- Front of a mower's camera head. It holds a stereo camera and its two glass windows, and closes the housing.
- Datum: front edge of the housing below its visor, on its middle line; y sideways, z up, depth measured back. All in mm.
- Housing: the opening is about 129.7 x 45.5 at depth 2.5, from z = -24.3 to 21.3, and widens slightly toward the front. Above about z = 15 the housing runs on as a visor, up to 10 mm further forward. Four bosses end at depth 2.5, at (±60, 17) and (±60, -19.5), for 2.2 screws.
- Camera: 65 g, potted, front at depth 5.5, M2 threads at (±21, 17) and (±21, -19.5). Lens barrels, 20 across, stand at (±37.5, 3) and reach forward to depth 1.5.
- Glass: 29 across, 1 thick, glued, flush with the front.
- A foam ring, 27 across and 4 thick, lies round each barrel and must be squeezed to 3.
- Lenses and glass must stay in line. Water that gets in must run out.
- Parcel shocks of 50 g; sun, rain, hose.
- 10,000 a year.

Camera and glass are fixed to the same plate, so they stay in line whatever the housing does. The plate is die-cast aluminium A380, painted, 2.5 mm thick, which brings it flush with the housing's edge. It is 0.3 mm smaller than the opening all round.

The housing is ASA, which grows and shrinks more than aluminium, by 0.073 mm per metre and degree. At -20 °C that takes 0.19 mm of the gap at each side. At 65 °C in the sun it shifts each outer screw by 0.2 mm, and holes of 2.8 mm leave these 2.2 screws 0.3 mm.

Behind it four posts, 4.6 mm across and 3 mm long, set the camera's distance and with it the foam's squeeze from 4 to 3 mm. A 50 g shock on 65 g is 32 N, 8 N for each M2 screw.

That shock is why the plate is metal. It hangs from its outer screws, 120 mm apart. Reckoned as a plain strip of ASA (2200 N/mm²), 45 mm wide and with 16 N at each pair of posts, it bends up to 6.4 mm at the posts and 4.2 mm at the windows. A blow that throws the camera forward can then bring the barrels some 2 mm nearer to the glass, and there is only 0.5 mm. In aluminium (71,000 N/mm²) the same strip bends 6.4 x 2200 / 71,000 = 0.2 mm at the posts. The window holes and the plate's own 33 g raise that to about 0.35 mm. The barrels' edges then come about 0.2 mm nearer to the glass, which leaves 0.3 mm. Camera and plate together pull with 48 N, 12 N on each outer screw.

The barrels end only 1.5 mm behind the front. Each glass therefore sits in a recess 1 mm deep, open to 29.3 mm at its floor and flaring outward, and at rest keeps 0.5 mm from the lens. A 21 mm hole passes the barrel and leaves a ledge for the glue.

Two notches, 4 mm wide in the lower edge, drain the housing. All cast features lie along the die's opening direction, so it needs no slides. The edges follow the housing's slopes, which gives them draft. It is least at the top, 0.9°, enough for an edge 2.5 mm high that shrinks away from the die. The screw holes, 2.4 mm for the camera and 2.8 mm outside, are drilled, as cores so thin soon break in aluminium.

The part in build123d (millimetres):

```python
"""Camera face, die-cast in aluminium and painted. X points forward, Y sideways, Z up; the brief's datum, the housing's front edge, lies at x = 52."""

from functools import cache
from math import atan2, degrees, radians, tan
from build123d import *

THIN = 2.5
DRAFT = 2  # for cast aluminium
HEAD_L, HEAD_BACK_Y, HEAD_FRONT_Y, HEAD_TOP, HEAD_BACK_Z, HEAD_FRONT_Z, HEAD_R = 52, 55, 68, 24, -22, -27, 5
HEAD_FLARE = degrees(atan2(HEAD_FRONT_Y - HEAD_BACK_Y, HEAD_L))
VISOR_L = 10
GLASS_T = 1
LENS_Y, LENS_Z, LENS_WINDOW_D, LENS_HOLE_D = 37.5, 3, 29, 21
FACE_SCREWS = [(s * 60, z) for s in (1, -1) for z in (17, -19.5)]
CAMERA_SCREWS, CAMERA_GAP = [(s * 21, z) for s in (1, -1) for z in (17, -19.5)], 3
FACE_DRAIN_Y = 40


def slope(angle):
    return tan(radians(angle))


def pin(d, z0, z1, draft=0.0):
    """A round boss or core about Z, d across at z0, that narrows by its draft on the way to z1."""
    way = Plane((0, 0, z0), x_dir=(1, 0, 0), z_dir=(0, 0, 1 if z1 > z0 else -1))
    if not draft:
        return Solid.make_cylinder(d / 2, abs(z1 - z0), way)
    return Solid.make_cone(d / 2, d / 2 - abs(z1 - z0) * slope(draft), abs(z1 - z0), way)


def boss(d, tip, root, draft=DRAFT):
    """A round boss that is d across at its tip and grows toward its root."""
    return pin(d, tip, root, -draft)


def outline(corners):
    """A face in XY through corners (x, y) or (x, y, radius)."""
    clockwise = sum(a[0] * b[1] - a[1] * b[0] for a, b in zip(corners, [*corners[1:], corners[0]])) < 0
    face = Face(Wire.make_polygon([c[:2] for c in (corners[::-1] if clockwise else corners)]))
    for x, y, r in (c for c in corners if len(c) > 2 and c[2]):
        face = face.fillet_2d(r, [face.vertices().sort_by_distance((x, y, 0))[0]])
    return face


def both_sides(corners):
    """The corners of a left half, followed by those of the right half."""
    return [*corners, *((c[0], -c[1], *c[2:]) for c in reversed(corners))]


def oblong(length, width, r=0, x=0, y=0):
    return outline([(x + i * length / 2, y + j * width / 2, r) for i, j in ((1, 1), (-1, 1), (-1, -1), (1, -1))])


def prism(face, z0, z1, draft=0.0):
    """The face, laid at z0 and drawn to z1; its sides lean in by the draft."""
    solid = Solid.extrude(Pos(0, 0, z0) * face, (0, 0, z1 - z0))
    sides = [f for f in solid.faces() if abs(f.normal_at().Z) < 0.5]
    return solid.draft(sides, Plane((0, 0, z0), z_dir=(0, 0, z1 - z0)), draft) if draft else solid


def across(face, reach=300):
    """A side view (x, z), drawn right through along Y."""
    return Solid.extrude(Plane.XZ.offset(-reach) * face, (0, -2 * reach, 0))


def along(face, x0, x1, draft=0.0):
    """A front view (y, z), drawn along X."""
    return Plane.YZ * prism(face, x0, x1, draft)


@cache
def head_body(less=0):
    """The camera head as a solid, drawn on to the tip of the visor."""
    end = HEAD_L + VISOR_L + less
    wide, low = HEAD_BACK_Y + end * slope(HEAD_FLARE), HEAD_BACK_Z + (HEAD_FRONT_Z - HEAD_BACK_Z) * end / HEAD_L
    with BuildPart() as body:
        add(prism(outline(both_sides([(0, HEAD_BACK_Y - less), (end, wide - less)])), low, HEAD_TOP + 5))
        add(across(outline([(0, HEAD_BACK_Z + less), (0, HEAD_TOP - 1 - less), (end, HEAD_TOP - less), (end, low + less)])), mode=Mode.INTERSECT)
        fillet([e for e in body.edges() if e.bounding_box().size.X > HEAD_L], HEAD_R - less)
        if less:
            split(bisect_by=Plane.YZ.offset(less))
    return body.part


seat = HEAD_L - THIN
with BuildPart() as face:
    add(head_body(THIN + 0.3))  # the edges follow the housing's slopes, which gives them draft
    add(along(oblong(3 * HEAD_FRONT_Y, 3 * HEAD_TOP), seat, HEAD_L), mode=Mode.INTERSECT)
    for y, z in CAMERA_SCREWS:
        add(Plane.YZ * Pos(y, z) * boss(4.6, seat - CAMERA_GAP, seat))
    for points, d in ((CAMERA_SCREWS, 2.4), (FACE_SCREWS, 2.8)):  # drilled; the outer ones let the housing grow with heat
        for y, z in points:
            add(Plane.YZ * Pos(y, z) * pin(d, seat - CAMERA_GAP, HEAD_L), mode=Mode.SUBTRACT)
    for side in (1, -1):
        place = Plane.YZ * Pos(side * LENS_Y, LENS_Z)
        add([place * boss(LENS_WINDOW_D + 0.3, HEAD_L - GLASS_T, HEAD_L, 30), place * boss(LENS_HOLE_D, seat, HEAD_L)], mode=Mode.SUBTRACT)
        add(along(oblong(4, 3, 1, side * FACE_DRAIN_Y, HEAD_FRONT_Z + THIN), seat, HEAD_L, DRAFT), mode=Mode.SUBTRACT)  # a drain; the camera is potted, and its lenses are sealed to their windows

result = face.part
```
